Behind the head of our ring bender hangs a 20 mm back plate that carries the drive pinion. The pinion meshes with two wheels located from the head's rear plate, with 0.4 mm of backlash. We need the spacer that holds the two plates 69 mm apart, parallel and in line. Four go into each machine, 600 a year.

Both plates have a seat 20 mm in diameter and 6 mm deep on each spacer's axis. Beyond the seat, the rear plate has an M12 thread and the back plate a 13.5 mm hole; reckon with 40 kN of screw force.

The gearbox's torque arm pulls on the back plate with 530 N m × 30/54 / 0.2 m = 1.5 kN, and reverses. A radius of 40 mm is free round each axis. Gear grease and some dust get there.

Distance and alignment are the two jobs here, and one turned piece does both. I start from 30 mm bright bar in C45, drill it 13 mm for the screw, and turn a spigot on each end.

The shoulders are 69 mm apart and set the distance. The spigots are 19.96 mm in 20 mm seats, so the plates can shift by 0.02 mm at each end, 0.04 in all, against 0.4 mm of backlash. Plain tubes over screws in 13.5 mm holes would let the pinion wander by more than the backlash.

Each spigot is 5 mm long in a seat 6 deep, so the shoulder always lands first. After its 0.5 mm chamfer the shoulder bears from 20 to 29 mm diameter, which is 346 mm²; 40 kN on that is 116 MPa, well within what C45 stands.

CAD program (CadQuery, mm):

```python
"""Stay. Spaces the back plate from the rear plate; its spigots set the pinion's place between the wheels"""

import cadquery as cq

PLATE_T = 25
REAR_Y = 106
BACK_Y = 200
STAY_D = 30
STAY_BORE = 13
STAY_L, STAY_SPIGOT, STAY_SEAT = BACK_Y - REAR_Y - PLATE_T, 20, 6

spigot, length = STAY_SPIGOT - 0.04, STAY_SEAT - 1

spigots = (
    cq.Workplane("XY", origin=(0, 0, -length))
    .circle(spigot / 2)
    .extrude(STAY_L + 2 * length)
    .edges("%CIRCLE")
    .chamfer(1)
)

part = (
    cq.Workplane("XY")
    .circle(STAY_D / 2)
    .extrude(STAY_L)
    .edges("%CIRCLE")
    .chamfer(0.5)
    .union(spigots)
    .faces(">Z")
    .workplane()
    .hole(STAY_BORE)
)

result = part
```
